Small posts carry a guard rail round a robot's serving tray, four to a tray and 800 a year. The rail is white ABS, 8 mm thick, with a blind socket 8 mm across and 5.5 mm deep over each post. Its underside is 49 mm above the tray's rim. The rim is 3 mm ABS with a flat about 17 mm wide and a 4.5 mm hole; an M4 x 12 screw comes up through it.

A visitor may lean on the rail with 150 N straight over one post. In a stop, 5 kg of goods sliding against the rail push it sideways with about 9 N. The posts are in full view, and get wiped and splashed.

The post should match the rail and bond to it, so it is white ABS too. I turn it from rod: it is round throughout, and 800 a year don't pay for a mould.

The body is 14 mm across and 49 mm long, which fits on the rim's flat. Under 150 N it sees about 1 MPa. The 9 N sideways push gives 0.5 N m at the foot, under 2 MPa even with the screw hole, so ABS is enough.

On top is a peg of 7.9 mm by 5 mm. It leaves 0.05 mm all round and 0.5 mm at the end of the socket for adhesive, and the shoulder sets the rail's height. The peg's rim has a 0.5 mm chamfer to find the socket. The foot is tapped M4, 14 mm deep. The screw engages 9 mm, more than two diameters, which a thread in soft plastic needs.

CAD program (build123d, mm):

```python
"""Rail post."""

import math
from build123d import *

PITCH = {3: 0.5, 4: 0.7, 5: 0.8, 8: 1.25, 10: 1.5, 16: 1}
TAP_DEPTH = 14
RAIL_POST_D = 14
RAIL_POST_HIGH = 49
RAIL_POST_PEG = (8, 5)


def tan(degrees):
    return math.tan(math.radians(degrees))


def outline(*corners):
    """A face through corners (u, v) or (u, v, radius)."""
    spots, ends, edges = [Vector(c[0], c[1]) for c in corners], [], []
    for k, (p, corner) in enumerate(zip(spots, corners)):
        r = corner[2] if len(corner) > 2 else 0
        a, b = (spots[k - 1] - p).normalized(), (spots[(k + 1) % len(spots)] - p).normalized()
        half = math.radians(a.get_angle(b)) / 2
        ends.append((p + a * (r / math.tan(half)), p + (a + b).normalized() * (r / math.sin(half) - r), p + b * (r / math.tan(half))) if r else (p,))
    for here, after in zip(ends, ends[1:] + ends[:1]):
        if len(here) == 3:
            edges.append(Edge.make_three_point_arc(*here))
        if (after[0] - here[-1]).length > 1e-6:
            edges.append(Edge.make_line(here[-1], after[0]))
    face = Face(Wire(edges))
    return face if face.normal_at().Z > 0 else -face


def drilled(points, d, z=0, depth=400, sink=0, point=False):
    """Holes down from z, as a list of cutters."""
    corners = [(0, 0), (0, -depth - point * d / 2 / tan(59)), (d / 2, -depth)]
    corners += [(d / 2, (d - sink) / 2), (sink / 2, 0)] if sink else [(d / 2, 0)]
    hole = Solid.revolve(Plane.XZ * outline(*corners), 360, Axis.Z)
    return [Pos(p[0], p[1], z) * hole for p in points]


def rail_post_profile():
    r, peg, top = RAIL_POST_D / 2, RAIL_POST_PEG[0] / 2 - 0.05, RAIL_POST_HIGH + RAIL_POST_PEG[1]
    return [(r, 0), (r, RAIL_POST_HIGH), (peg, RAIL_POST_HIGH), (peg, top - 0.5), (peg - 0.5, top)]


def tapped_blind(points, d, z=0):
    """A blind thread at its major diameter, and the tap drill's hole beyond it."""
    return drilled(points, d, z, TAP_DEPTH) + drilled(points, d - PITCH[d], z, TAP_DEPTH + 3, point=True)


with BuildPart() as part:
    revolve(Plane.XZ * outline((0, 0), *rail_post_profile(), (0, rail_post_profile()[-1][1])))
    add([Rot(180, 0, 0) * hole for hole in tapped_blind([(0, 0)], 4)], mode=Mode.SUBTRACT)

result = part.part
```
